Design the part that forms the seat and top of a recess in a charging column's front door, where a plug is stowed outdoors and rain must not collect; there are two to a column, 2,000 a year. The door's flat 304 skin has an opening 136 mm wide, from 701 to 918 above the ground, and side plates close the recess at that width. A holster plate of 130 x 166 lies on sealing foam against the seat, centred at a height of 785 and leaning back 10 degrees, with M4 screws at 114 x 147 that must come out from the front; behind it a cup 72 wide, reaching 60 below and 55 above the centre, and four nuts 9.6 across at 70 x 117 pass through the seat, which takes a pull of 60 N.

The seat needs a flat face at 10 degrees that sheds water. I start it at the opening's lower edge, against the skin's inner face, and let it lean back from there. Water then runs down the seat and out over the edge, with no trough to fill.

The seat ends at a bend 868 above the ground, just over the top of the holster plate. From there the sheet returns to the skin at 918. One bend makes the whole part, so laser and brake suit it, and 2 mm 304 welds to the skin and stands the weather.

The opening for the cup is 92 x 134 with corners of 8. The nuts set it: they pass with 3.7 to spare above and below. Round it remains a land 16 to 19 wide under the holster plate for the foam.

Four M4 threads are cut in the sheet, so the plate comes off from the front without loose nuts. A pull of 60 N puts 15 N on each.

The part in CadQuery (millimetres):

```python
"""Holster pocket."""

from math import cos, radians, sin, tan
import cadquery as cq

Z = cq.Vector(0, 0, 1)
HALF = 357
FACET_HALF = 225
FACET_ANGLE = 20
SKIN = 2
REBATE = 25  # from a door's outer face to the frame
FACET_SLOPE = tan(radians(FACET_ANGLE))
FRONT = -REBATE - (HALF - FACET_HALF) * FACET_SLOPE
HOLSTER_Z = 785
POCKET_WIDE, POCKET_Z, POCKET_KNEE = 136, (701, 918), 868
SEAT_TILT = 10
PLATE_HOLES = (114, 147)
SEAT_OPENING = (92, 134, 8)


def beside(points, gap):
    """The line that runs gap to the left of an open line."""
    points = [cq.Vector(*p) for p in points]
    lefts = [Z.cross((b - a).normalized()) for a, b in zip(points, points[1:])]
    moved = [p + (m + n) * (gap / (1 + m.dot(n))) for p, m, n in zip(points, lefts[:1] + lefts, lefts + lefts[-1:])]
    return [(p.x, p.y) for p in moved]


POCKET_LINE = [
    (FRONT + SKIN, POCKET_Z[1]),
    (FRONT + SKIN + (POCKET_KNEE - POCKET_Z[0]) * tan(radians(SEAT_TILT)), POCKET_KNEE),
    (FRONT + SKIN, POCKET_Z[0]),
]
SEAT = cq.Plane(
    origin=(0, FRONT + SKIN + (HOLSTER_Z - POCKET_Z[0]) * tan(radians(SEAT_TILT)), HOLSTER_Z),
    xDir=(1, 0, 0),
    normal=(0, -cos(radians(SEAT_TILT)), sin(radians(SEAT_TILT))),
)

back_line = beside(POCKET_LINE, SKIN)
opening_wide, opening_high, opening_radius = SEAT_OPENING
opening = cq.Sketch().rect(opening_wide, opening_high).vertices().fillet(opening_radius)

# Bent sheet; the inside radius is one thickness
pocket = (
    cq.Workplane("YZ")
    .workplane(offset=-POCKET_WIDE / 2)
    .polyline(POCKET_LINE + back_line[::-1])
    .close()
    .extrude(POCKET_WIDE)
    .edges(cq.selectors.NearestToPointSelector((0, *POCKET_LINE[1])))
    .fillet(SKIN)
    .edges(cq.selectors.NearestToPointSelector((0, *back_line[1])))
    .fillet(2 * SKIN)
)

# Seat opening and the plate's screw holes
pocket = pocket.copyWorkplane(cq.Workplane(SEAT)).placeSketch(opening).cutBlind(-SKIN)
pocket = pocket.copyWorkplane(cq.Workplane(SEAT)).rarray(*PLATE_HOLES, 2, 2).hole(4, SKIN)

result = pocket
```
